In the track drive of a small robot, a gearbox inside the hull and a bearing housing outside it share one shaft, and this part must bring them into line through the 4 mm frame plate between them. Measured outward from the plate's inner face, the gearbox's bolt face lies at -8 mm, with a 55 mm spigot 2.5 mm high. The plate has a 42.2 mm hole. The housing's 41.98 mm bore starts at 4 mm, and its bearing's outer ring at 6.5 mm, with 0.3 mm of scatter. Four M6 screws on a 65 mm circle pass from housing to gearbox and carry up to 32 Nm. A 25 mm shaft collar turns inside. There is room for 80 mm in diameter; 40 are needed a year.

Both fits are round and must share one axis, so this is a turned ring of 6061 with four drilled 6.6 mm holes.

The flange fills the 8 mm between gearbox and plate. Its recess is 55 mm across and 3 mm deep, so the 2.5 mm spigot never bottoms. On the other side a 41.95 mm spigot passes through the plate with clearance and centres in the housing's bore.

That spigot ends at 6.1 mm, 0.4 short of the bearing. The stack can scatter by 0.3, so the flanges always seat before the ring could push on the bearing.

The 36 mm bore leaves 5.5 mm round the shaft's collar and about 3 mm of wall in the spigot. An outside diameter of 76 mm leaves 2.2 mm of metal outside the screw holes.

The model, in FreeCAD:

```python
"""Centring ring."""

import math

import FreeCAD as App
import Part
from FreeCAD import Vector

CLEAR = {3: 3.4, 4: 4.5, 5: 5.5, 6: 6.6, 8: 9}  # clearance holes by thread
EDGE = 0.5  # lead-in chamfer
BEARINGS = {"6004": (20, 42, 12), "6201": (12, 32, 10), "6901": (12, 24, 6), "608": (8, 22, 7), "688": (8, 16, 5)}  # all with two rubber seals
GEARBOX_PCD = 65
GEARBOX_SPIGOT = 55
PILOT = 2.5
PILOT_PLAY = 0.05
RING_D, RING_T, RING_BORE = 76, 8, 36
RING_ROOM, RING_LEAD_IN = 0.4, 0.3  # the room before the bearing takes up the scatter of the track frame's plate
PLATE_T = 4


def polar(radius, angle):
    return (radius * math.cos(math.radians(angle)), radius * math.sin(math.radians(angle)))


def turned(profile):
    """Revolves (radius, height) corners about the Z axis."""
    points = [Vector(r, 0, z) for r, z in profile]
    section = Part.Face(Part.makePolygon(points + points[:1]))
    return section.revolve(Vector(0, 0, 0), Vector(0, 0, 1), 360)


def make_centring_ring():
    """Its recess takes the 55 h8 spigot of the size 030 worm box. Its own spigot passes the track frame into the bearing's seat,
    so all three bearings lie in line"""
    bore, recess, spigot = RING_BORE / 2, GEARBOX_SPIGOT / 2, (BEARINGS["6004"][1] - PILOT_PLAY) / 2
    floor, end = PILOT + 0.5 - RING_T, PLATE_T + PILOT - RING_ROOM
    ring = turned([(bore, floor), (recess, floor), (recess, EDGE - RING_T), (recess + EDGE, -RING_T), (RING_D / 2, -RING_T), (RING_D / 2, 0), (spigot, 0),
        (spigot, end - RING_LEAD_IN), (spigot - RING_LEAD_IN, end), (bore, end)])
    holes = [Part.makeCylinder(CLEAR[6] / 2, RING_T, Vector(x, y, -RING_T)) for x, y in GEARBOX_HOLES]
    return ring.cut(holes)


GEARBOX_HOLES = [polar(GEARBOX_PCD / 2, 45 + 90 * k) for k in range(4)]

result = make_centring_ring()
Part.show(result)
```
